Background: a tracked farm rover, 290 kg laden, hangs its track units on two lengthwise frame members. This is one of them; 50 are needed a year.

Distances run from its tool end.
- Three plates 70 mm wide and 10 mm thick butt on its outer side, flush with its top, at 40, 285 and 640 mm. A gusset under each reaches 40 mm below the top.
- Cross tubes 40 mm square butt on its inner side at 285 and 525 mm.
- An 80 mm wide tool bar lies on top from 0 to 80 mm.
- A 12 mm drive plate laps its inner side from 635 mm on. The sprocket's shaft is at 775 mm and must have the member under it.
- Worst load: 2,480 N on the first plate, acting 130 mm outboard of the inner side.
- Room: 44 mm wide, 70 mm deep.
- All neighbours are weldable steel; mud, rain.

The load both bends and twists this member, so a closed section suits it better than an angle or channel. I take 40 × 40 × 4 mm square tube in S235, which welds readily and is only sawn to length.

Its 40 mm depth gives the gussets the bottom corner to bear on, and matches the cross tubes top and bottom.

The first plate stands 245 mm beyond the nearest cross tube: 2,480 N × 245 mm = 608 N m. On about 5,800 mm³ that is 105 MPa. The twist about the tube's middle is 2,480 N × 110 mm = 273 N m, or 26 MPa of shear in the wall. Yield is 235 MPa.

The length is 805 mm, so the tube runs 30 mm past the sprocket's shaft and backs the drive plate there. It has no holes: everything but its end plugs is welded on, and nothing weakens the walls.

The model, in OpenSCAD:

```openscad
// Rail.

$fn = 96;

RAIL = [40, 40, 4, 6];
RAIL_X = [-315, 490];
eps = 0.01;

module rectangle_rounded(w, h, r) {
    if (r > 0)
        offset(r = r) square([w - 2 * r, h - 2 * r], center = true);
    else
        square([w, h], center = true);
}

// Square or rectangular tube along z.
module tube(section, length) {
    w = section[0];
    h = section[1];
    wall = section[2];
    r = section[3];
    linear_extrude(length)
        difference() {
            rectangle_rounded(w, h, r);
            rectangle_rounded(w - 2 * wall, h - 2 * wall, max(r - wall, 0));
        }
}

rotate([90, 0, 90])
    tube(RAIL, RAIL_X[1] - RAIL_X[0]);
```
